- One half of a right-angled corner in a robot's tubular shell. Two halves close on the plane of the bend, and ideally both are the same piece.
- Datum: the middle of one end face, with the tube arriving along x. The other end face is centred at (14, 14) and faces along y.
- At both ends a 16 mm tube follows, with a 12.2 mm socket, 9.4 mm deep. It widens to 13.6 mm from 6.9 mm in, and has keyways 1.6 mm wide.
- The corner clicks in by hand and carries 8 N when the robot is lifted.
- 160 a year, from a shop that has no moulds.

The end faces call for a quarter turn on a 14 mm radius. A bent tube printed whole would need support inside and under it. Split on the plane of the bend, it stands on a flat face and needs none.

The half is symmetrical end for end, so the same piece turned over makes the other side. That halves the kinds of piece to keep in stock.

Half a spigot stands at each end, 12 mm across and 9 mm long. Its two barbed arms lie on the printer's bed and flex within the ABS layers, and a key on its crown finds a keyway. Pushed into the sockets, the two halves lock each other.

Inside, the wall is 0.9 mm at the sides. The hollow has a flat roof about 7.9 mm wide, which bridges cleanly. It stops short of both ends, to leave a wall for the spigots to stand on.

CAD program (CadQuery, mm):

```python
"""Tight bend half."""

from math import degrees
import cadquery as cq

WALL = 0.9
TUBE_R = 8
TIGHT_BEND = (90, 14)
SEAM = 0.3
SPIGOT_D = 12
SPIGOT_L = 9
TUBE_HOLLOW_R = TUBE_R - WALL
TUBE_ROOF = 5.9
TUBE_END_WALL = 1.2
SNAP_ARM_T, SNAP_ARM_ARC, SPIGOT_CROWN, BARB, BARB_L = 1.4, 36, 6.2, 0.5, 2
KEY_W = 1
KEY_H = 0.6


def past(part, bend):
    angle, radius = bend
    return part.rotate((0, radius, 0), (0, radius, 1), angle)


def half_spigot():
    """Half a spigot along +x, on z = 0: an arch with a key on top, and a barbed arm on each side."""
    r, hold = SPIGOT_D / 2, SPIGOT_L - BARB_L
    arms = (
        cq.Workplane("XY")
        .polyline([(0, r - SNAP_ARM_T), (SPIGOT_L, r - SNAP_ARM_T), (SPIGOT_L, r - SEAM), (hold + 0.4, r + BARB), (hold, r + BARB), (hold - 0.2, r), (0, r)])
        .close()
        .revolve(SNAP_ARM_ARC, (0, 0), (1, 0))
        .mirror("XZ", union=True)
    )

    def bar(width, height):
        return cq.Workplane("YZ").box(width, height, SPIGOT_L - 1, centered=(True, False, False))

    arch = (
        cq.Workplane("YZ")
        .circle(r)
        .extrude(SPIGOT_L - 1)
        .union(bar(KEY_W, r + KEY_H))
        .intersect(bar(SPIGOT_CROWN, SPIGOT_D))
        .cut(bar(SPIGOT_CROWN - 2 * WALL, r - 1.5 * WALL))
    )
    return arms.union(arch)


def half_tube_section():
    """The tube's upper half; its edges are broken, so that the two halves show a seam."""
    edge = (TUBE_R ** 2 - SEAM ** 2) ** 0.5
    return (
        cq.Workplane("YZ")
        .moveTo(-edge, SEAM)
        .lineTo(SEAM - TUBE_R, 0)
        .lineTo(TUBE_R - SEAM, 0)
        .lineTo(edge, SEAM)
        .threePointArc((0, TUBE_R), (-edge, SEAM))
        .close()
    )


def half_tube_hollow():
    """Its roof is flat, and prints as a bridge."""
    return cq.Sketch().circle(TUBE_HOLLOW_R).rect(2 * TUBE_R, 2 * TUBE_ROOF, mode="i")


bend = TIGHT_BEND

angle, radius = bend
end = degrees(TUBE_END_WALL / (radius - TUBE_HOLLOW_R))
hollow = (
    cq.Workplane("YZ")
    .placeSketch(half_tube_hollow())
    .revolve(angle - 2 * end, (radius, 0), (radius, 1))
)
spigot = half_spigot()

result = (
    half_tube_section()
    .revolve(angle, (radius, 0), (radius, 1))
    .union(spigot.rotate((0, 0, 0), (0, 0, 1), 180))
    .union(past(spigot, bend))
    .cut(past(hollow, (end, radius)))
)
```
